A servo for model aircraft needs 30,000 of these wheels a year to pass 0.13 N m from a small pinion to the larger one it sits on. The driving pinion has nine 20° teeth of module 0.3, shifted +0.4, at 6.15 mm centres, and presses with 27 N. With z from the wheel's lower face, its own pinion (module 0.4, ten teeth, shift +0.4) enters from below with the teeth shortened to 4.4 mm diameter over z 0 to 1.3. A fixed boss 3.6 mm across comes down to z 1.45 on the wheel's axis, a turning shaft collar of 6.5 mm stands 8.4 mm away, and other teeth pass at z −0.4.

With 32 teeth and a shift of −0.4 the wheel, its tips trimmed by 0.04 mm on the diameter, is 9.92 mm across and turns the pinion's speed down 3.56 times. It clears the shaft collar by 8.4 − 4.96 − 3.25 = 0.19 mm, so there is no room for a larger one.

The face is 1.8 mm. 27 N / (1.8 × 0.3) is a unit load of 50 MPa, and I estimate around 270 MPa at the tooth root. That calls for hardened and tempered 42CrMo4, turned as a disc and then hobbed.

The hole is broached to the shape of the shortened pinion teeth, 0.03 mm tight. The press fit only has to hold the wheel on, while the teeth carry the torque. A countersink on the lower side guides the pinion in.

The upper face has a recess 5 mm wide and 0.5 mm deep. The boss reaches into it with 0.15 mm of end clearance, and 1.3 mm of hub remains for the pinion.

The model, in CadQuery:

```python
"""Third wheel, drawn upside down: the origin is on the upper face, and z runs down to the lower one."""

import math
import cadquery as cq

LEAD_IN = 0.3


class Gear:
    def __init__(self, module, teeth, shift, backlash=0, trim=0):
        self.module = module
        self.teeth = teeth
        self.shift = shift
        self.backlash = backlash
        self.trim = trim


FINE_MODULE, OUTPUT_MODULE = 0.3, 0.4  # 0.3 is the finest hob
SHIFT = 0.4  # contact ratio with the nine-tooth driving pinion: 1.35
THIRD_WHEEL = Gear(FINE_MODULE, 32, -SHIFT, 0.04)
THIRD_PINION = Gear(OUTPUT_MODULE, 10, SHIFT)


def tip_d(gear):
    return gear.module * (gear.teeth + 2 + 2 * gear.shift) - gear.trim


def root_d(gear):
    return gear.module * (gear.teeth - 2.5 + 2 * gear.shift)


THIRD_FACE = 1.8
THIRD_RECESS_D, THIRD_RECESS = 5, 0.5  # the fixed boss reaches in here
THIRD_STUB_D = 4.4
PRESS = 0.03


def polar(radius, angle):
    return radius * math.cos(angle), radius * math.sin(angle)


def gear_outline(gear, outside_d=None, tight=0.0):
    """Involute teeth, the first on +x; outside_d shortens them, and tight takes so much off every width, for a hole that grips."""
    pressure = math.radians(20)
    pitch_r = gear.module * gear.teeth / 2
    base_r, tip_r = pitch_r * math.cos(pressure), ((outside_d or tip_d(gear)) - tight) / 2
    root_r = (root_d(gear) - tight) / 2
    thickness = gear.module * (math.pi / 2 + 2 * gear.shift * math.tan(pressure)) - gear.backlash - tight

    def half(r):
        roll = math.acos(min(base_r / r, 1))
        return thickness / (2 * pitch_r) + math.tan(pressure) - pressure - math.tan(roll) + roll

    start_r, step = max(base_r, root_r), 2 * math.pi / gear.teeth
    mid_r = (start_r + tip_r) / 2
    outline = cq.Workplane("XY").moveTo(*polar(root_r, -half(root_r)))
    for k in range(gear.teeth):
        a = k * step
        if start_r > root_r:
            outline = outline.lineTo(*polar(start_r, a - half(start_r)))
        outline = (
            outline.threePointArc(polar(mid_r, a - half(mid_r)), polar(tip_r, a - half(tip_r)))
            .threePointArc(polar(tip_r, a), polar(tip_r, a + half(tip_r)))
            .threePointArc(polar(mid_r, a + half(mid_r)), polar(start_r, a + half(start_r)))
        )
        if start_r > root_r:
            outline = outline.lineTo(*polar(root_r, a + half(root_r)))
        outline = outline.threePointArc(polar(root_r, a + step / 2), polar(root_r, a + step - half(root_r)))
    return outline.close()


def pinion_seat(gear, stub_d, length):
    """The toothed hole of a wheel, which grips its pinion's stub; the mouth, at z = length, is countersunk."""
    depth = LEAD_IN + 0.1
    mouth = cq.Solid.makeCone(
        root_d(gear) / 2 - 0.1, root_d(gear) / 2 + LEAD_IN, depth, pnt=cq.Vector(0, 0, length - depth)
    )
    return gear_outline(gear, stub_d, PRESS).extrude(length).union(cq.Workplane(obj=mouth))


recess = cq.Workplane("XY").circle(THIRD_RECESS_D / 2).extrude(THIRD_RECESS)
wheel = (
    gear_outline(THIRD_WHEEL)
    .extrude(THIRD_FACE)
    .cut(recess)
    .cut(pinion_seat(THIRD_PINION, THIRD_STUB_D, THIRD_FACE))
)

result = wheel
```
